Guide rollers keep a greenhouse robot off the bed walls, and each roller's arm is pulled up against the underside of a 4 mm bumper plate by two M6 screws, 26 mm apart, through a 6.6 mm slot. The part wanted here lies on top of the plate, under the screws' 18 mm washers. It bridges the slot and must fit the plate's edge, which runs parallel to the slot 18 mm from the screws' line.

The arm below is 6 mm thick and under the clamp ends 17 mm from that line. Toward the roller, from 28 mm beside the screws' midpoint, it reaches 22 mm from the line. A safety edge's carrier passes 24 mm from the line, level with the plate's top. A wall pushes the roller with up to 170 N along the slot. The robot works in wet soil and is reset by hand for other aisles; 80 clamps are needed a year.

A washer alone would sit only on the slot's two edges. A folded clamp of 2 mm stainless 304 spreads the load, while the two screws in the slot keep the arm square. It is laser cut and bent, and bare stainless has no coating for the washers to scrape off at each resetting.

It is 48 mm wide, so both 18 mm washers lie fully on it, and the lip ends 4 mm short of the arm's roller end, which reaches as far out as the lip. At the front a lip folds down 12 mm, past the plate and level with the arm's underside. Its inner face stands 2 mm off the plate's edge, which leaves room for the bend, and the lip stiffens the front. Its outer face is 22 mm from the screws, 2 short of the carrier.

At the back a 10 mm rib folds up and stiffens the sheet between the screws. It stands 16 mm behind them, so the washers clear its bend by 3 mm.

The model, in CadQuery:

```python
"""Roller clamp."""

import cadquery as cq

CLEAR = {3: 3.4, 4: 4.5, 5: 5.5, 6: 6.6, 8: 9}  # clearance holes by thread
SLOT_INSET = 18
CLAMP_PITCH = 26
CLAMP_WIDTH = 48
CLAMP_DEPTH = 38
CLAMP_LIP = 12
CLAMP_RIB = (42, 10)
CLAMP_T = 2


def flange(reach, width, height, thickness):
    """Folds a flange up from a flat sheet; its outer face lies `reach` from the origin. The inside radius is one thickness."""
    bend = reach - 2 * thickness
    return (
        cq.Workplane("YZ")
        .moveTo(bend - thickness, 0)
        .lineTo(bend, 0)
        .tangentArcPoint((reach, 2 * thickness), relative=False)
        .lineTo(reach, height)
        .lineTo(reach - thickness, height)
        .lineTo(reach - thickness, 2 * thickness)
        .tangentArcPoint((bend, thickness), relative=False)
        .lineTo(bend - thickness, thickness)
        .close()
        .extrude(width / 2, both=True)
    )


def make_roller_clamp():
    """Its lip hooks over the bumper's edge, and a rib stiffens its back. It is drawn upside down: the origin is on its top face,
    midway between the screws, and z points down."""
    lip = SLOT_INSET + 2 * CLAMP_T
    back = lip - CLAMP_DEPTH + 2 * CLAMP_T
    plate = (
        cq.Workplane("XY", origin=(0, back, 0))
        .box(CLAMP_WIDTH, SLOT_INSET - back, CLAMP_T, centered=(True, False, False))
        .edges("|Z and <Y")
        .fillet(2)
        .faces(">Z")
        .workplane(origin=(0, 0, 0))
        .pushPoints([(-CLAMP_PITCH / 2, 0), (CLAMP_PITCH / 2, 0)])
        .hole(CLEAR[6])
    )
    hook = flange(lip, CLAMP_WIDTH, CLAMP_LIP, CLAMP_T)
    # the rib folds the other way, so it is turned over about the middle of the sheet
    rib = flange(CLAMP_DEPTH - lip, *CLAMP_RIB, CLAMP_T).rotate((0, 0, CLAMP_T / 2), (1, 0, CLAMP_T / 2), 180)
    return plate.union(hook).union(rib)


result = make_roller_clamp()
```
